Each of the three hulls of a small survey boat must be emptied ashore by taking out one screw from below. The hull floors are too thin to hold a thread, so a fitting has to carry it.

- Floors: ASA, 2.6 mm thick in two hulls and 2.8 mm in the third, each with a 12 mm hole in a flat.
- Screw: M6 × 12, stainless, with a 1.6 mm sealing washer of 12 mm diameter under its head.
- With the screw out, no puddle may stay behind the fitting.
- The fitting is permanent and watertight, and stands hundreds of openings.
- Salt water, and sand when the boat is beached.
- 180 a year, all alike.

The thread needs more length than the floor offers, so the length goes outside. A flange 20 mm across and 8 mm thick sits under the floor, and with the pilot it gives 10.3 mm for the M6. The screw reaches through all of it: 12 mm less the 1.6 mm washer. How the plastic thread wears over hundreds of openings is to be tested.

The pilot is 11.8 mm in diameter for the 12 mm hole and only 2.3 mm long. It ends 0.3 mm below the inside of the thinner floor and 0.5 mm below the thicker, so water runs to the bore and none is dammed.

I turn it from ASA rod. Being the same plastic as the hull, it can be joined with solvent cement over the flange's whole ring. The flange's outer edge is chamfered by 1 mm, and the pilot has a 0.5 mm lead-in.

CAD program (OpenSCAD, mm):

```openscad
// Drain bush.

$fn = 96;

eps = 0.01;

drain_d = 12;
drain_flange = 20;
drain_t = 8;
drain_l = 2.3;  // the bush ends under the floor, so that the hull runs dry
bore_d = 6;  // M6

// Half a section of (radius, z), to be revolved about z.
drain_profile = [
    [drain_flange / 2 - 1, -drain_t],
    [drain_flange / 2, 1 - drain_t],
    [drain_flange / 2, 0],
    [drain_d / 2 - 0.1, 0],
    [drain_d / 2 - 0.1, drain_l - 0.5],
    [drain_d / 2 - 0.6, drain_l]
];

module bush() {
    rotate_extrude()
        polygon(concat(
            [[bore_d / 2, -drain_t]],
            drain_profile,
            [[bore_d / 2, drain_l]]
        ));
}

bush();
```
